On a folding drone arm, a locking sleeve is unscrewed and slid outward along the arm before folding. Something on the arm has to stop it and keep it there.
- Arm: carbon tube, 22 mm outside. A metal ferrule, 24.6 mm outside, ends on it; that end face is the datum.
- Sleeve: its leading end has a 25 mm bore and is about 32 mm outside. It must stop with that end 27 mm beyond the datum.
- The sleeve slides freely up to the last few millimetres, then stays parked in any position of the arm, and comes away with a light pull by hand.
- Sun, rain and cold; no scratching of the tube.
- Quantity: 40,000 a year.

Parking needs a soft grip and a soft stop, on a tube that must not be scratched. Rubber does all three, and EPDM stands sun and weather. It is pressed in a mould and bonded to the tube.

I make it a long collar rather than a narrow band. Its plain part starts against the ferrule and is 27 mm long, so the stop lands in the right place without measuring. This part is at most 24.6 mm across, flush with the ferrule, and the sleeve's 25 mm bore runs clear over it.

At its end a flange rises to 27.8 mm. It catches the sleeve's end face by 1.4 mm all round.

Three thin ribs, 120° apart, slope up toward the flange. They stand above the sleeve's bore only over the last 2.4 mm, by 0.2 mm at most. That holds the parked sleeve and still lets a hand pull it off.

The ribs' low ends lie deeper than the wall is thick. Left whole, they would stand up to 0.28 mm into the bore between 18.5 and 22.5 mm from the ferrule, where the tube leaves 0.05 mm, and would hold the rubber off its bond. So I cut the bore last, to 22.1 mm right through, and it trims them flush.

The model, in build123d:

```python
"""Stop ring."""

import math
from build123d import *

TUBE_D = 22
SLEEVE_X = -26
SLEEVE_L = 51
SLEEVE_NOSE = 25
SLEEVE_TRAVEL = 44
FERRULE_L = 42
FERRULE_TAIL = 24.6
SLEEVE_STOP = SLEEVE_X + SLEEVE_L + SLEEVE_TRAVEL - FERRULE_L  # beyond the ferrule


def tan(degrees):
    return math.tan(math.radians(degrees))


def outline(points, radius=0, plane=Plane.XY):
    """A polygon with round corners; radius is one size, or one for each corner."""
    corners = [Vector(*p) for p in points]
    if not radius:
        return plane * Face(Wire.make_polygon(corners))
    radii, arcs = radius if isinstance(radius, list) else [radius] * len(corners), []
    for a, b, c, r in zip(corners[-1:] + corners, corners, corners[1:] + corners[:1], radii):
        u, v = (a - b).normalized(), (c - b).normalized()
        half = math.acos(u.dot(v)) / 2
        arcs.append((b + u * (r / math.tan(half)), b + (u + v).normalized() * (r / math.sin(half) - r), b + v * (r / math.tan(half))))
    edges = [e for p, q in zip(arcs, arcs[1:] + arcs[:1]) for e in (Edge.make_three_point_arc(*p), Edge.make_line(p[2], q[0]))]
    return plane * Face(Wire(edges))


def about_z(points):
    """A half section of (radius, z), to revolve about Z."""
    return outline(points, plane=Plane.XZ)


def rod(at, way, d, length, draft=0):
    plane = Plane(Vector(at), z_dir=way)
    return Solid.make_cone(d / 2, d / 2 - length * tan(draft), length, plane) if draft else Solid.make_cylinder(d / 2, length, plane)


# the unscrewed sleeve runs clear along it, and parks on three thin ribs against its flange
bore, r, stop = TUBE_D / 2 + 0.05, FERRULE_TAIL / 2, SLEEVE_STOP
with BuildPart() as ring:
    revolve(about_z([(0, 0), (r - 0.3, 0), (r, stop), (r + 1.6, stop), (r + 1.4, stop + 2), (r - 0.3, stop + 4), (0, stop + 4)]), Axis.Z)
    for k in range(3):
        add(Rot(0, 0, 120 * k) * rod((SLEEVE_NOSE / 2 - 0.45, 0, stop + 0.5), (-tan(4), 0, -1), 1.3, 9))
    add(rod((0, 0, -1), (0, 0, 1), 2 * bore, stop + 6), mode=Mode.SUBTRACT)  # the bore comes last, to trim the ribs' low ends

result = ring.part
```
